Crews take this drone's arms off by hand, often with gloves on. Design the nut that pulls an arm into its socket and stays on the arm afterwards.

Measure outward from the socket's seat on the body, along the arm's axis. The socket has a 47 mm flange up to 3.5 mm, then a 39.2 mm groove up to 6.65 mm, then an anodised male thread M42 x 2 up to its end at 17 mm. An O-ring of 39 x 2 mm lies in the groove; it should brake the nut against vibration and seal the thread. The arm's shoulder, 39.5 mm in diameter, fills 17 to 20 mm. Beyond it the arm is a 36 mm tube.

The arm's bending goes through other faces, so the nut only clamps: allow 3 N m by hand. It lives in rain and grit. Quantity: 1,200 a year.

A hand nut on an anodised aluminium thread should run dry without galling, so I use glass-filled nylon. At 1,200 a year a mould with an unscrewing core isn't worth having; the nut is turned from tube and fluted on the mill.

It is 50 mm across and 19 mm long, from 4 to 23 mm, so it stops 0.5 mm short of the flange. A 3 mm lip with a 36.6 mm bore runs over the arm and catches the 39.5 mm shoulder, which also keeps the nut captive. By hand, 3 N m gives about 3 / (0.2 x 0.042) = 360 N, or 2 MPa on the lip's 173 mm2.

The mouth is opened to 42.6 mm for 2.8 mm. That leaves 1.7 mm of radial room for the 2 mm O-ring, a 15% squeeze that brakes and seals. About 10 mm of thread follows, with a relief at its blind end for the tool. Twenty flutes, 1 mm deep, give the grip.

CAD program (CadQuery, mm):

```python
"""Collar. The captive hand nut, M42 x 2."""

import cadquery as cq

SOCKET_END = 17
THREAD_D = 42
THREAD_RELIEF = 3.15
COLLAR_RELIEF_D = 42.6
LEAD_IN = 0.5
SHOULDER_T = 3
LOCK_DEEP = 2.8
COLLAR_D = 50
COLLAR_FROM = 4
COLLAR_TO = 23
COLLAR_LIP_D = 36.6
FLUTES, FLUTE_D, FLUTE_DEEP, FLUTE_FROM = 20, 6, 1, 8
ARM_ROOT = SOCKET_END + SHOULDER_T

r, thread, c = COLLAR_D / 2, THREAD_D / 2, LEAD_IN
mouth, first = COLLAR_RELIEF_D / 2, COLLAR_FROM + LOCK_DEEP
section = [(mouth + c, COLLAR_FROM), (r - c, COLLAR_FROM), (r, COLLAR_FROM + c), (r, COLLAR_TO - 2 * c), (r - 2 * c, COLLAR_TO), (COLLAR_LIP_D / 2, COLLAR_TO),
           (COLLAR_LIP_D / 2, ARM_ROOT), (COLLAR_RELIEF_D / 2, ARM_ROOT), (COLLAR_RELIEF_D / 2, ARM_ROOT - THREAD_RELIEF), (thread, ARM_ROOT - THREAD_RELIEF),
           (thread, first), (mouth, first), (mouth, COLLAR_FROM + c)]
body = cq.Workplane("XZ").polyline(section).close().revolve(360, (0, 0, 0), (0, 1, 0))
flutes = (
    cq.Workplane("XY", origin=(0, 0, FLUTE_FROM))
    .polarArray(r - FLUTE_DEEP + FLUTE_D / 2, 0, 360, FLUTES)
    .circle(FLUTE_D / 2)
    .extrude(COLLAR_TO)
)

result = body.cut(flutes)
```
